- Filler for one furnace joint between a nickel rod and a nickel-plated Kovar eyelet, in a vacuum feedthrough.
- Datum: the flat outer face round the eyelet, which faces up in the furnace.
- Rod: 2.4 mm, vertical, on the axis, already in place.
- Eyelet: 2.5 mm hole. Its mouth is rounded at 0.8 mm and meets the flat face at 4.1 mm diameter. Below the rounding, the straight gap is 1.2 mm long and 0.05 mm a side.
- The filler must fill that gap and leave a fillet in the mouth, without flooding the flat face.
- In use: 1e-10 mbar, and solid through bakes at 450 °C. Nothing in it may evaporate there.
- 1,800 joints a year.

Volume decides the size. The straight gap holds π x 2.45 x 0.05 x 1.2 = 0.46 mm³, and the rounded mouth about 1.5 mm³ more. A washer 3.7 mm outside, 2.7 mm inside and 0.3 mm thick holds 1.5 mm³. That fills the gap and about two thirds of the mouth, so nothing floods the face.

The 2.7 mm hole drops over the rod with 0.15 mm a side. At 3.7 mm outside, the washer stays within the 4.1 mm mouth, so the filler melts where it is wanted and runs down by capillary action.

The filler is fine silver, as in the unit's other joints, which are brazed in the same firing. It melts at 962 °C, far above the bake and far below nickel and Kovar, and contains no zinc or cadmium. The washer is laser-cut from foil, which needs no die.

CAD program (OpenSCAD, mm):

```openscad
// Braze washer.

$fn = 96;

WASHER_D = 3.7; // round the rod, in the eyelet's mouth
WASHER_HOLE_D = 2.7;
WASHER_T = 0.3;
eps = 0.01;

module washer() {
    difference() {
        cylinder(d = WASHER_D, h = WASHER_T);
        translate([0, 0, -eps])
            cylinder(d = WASHER_HOLE_D, h = WASHER_T + 2 * eps);
    }
}

washer();
```
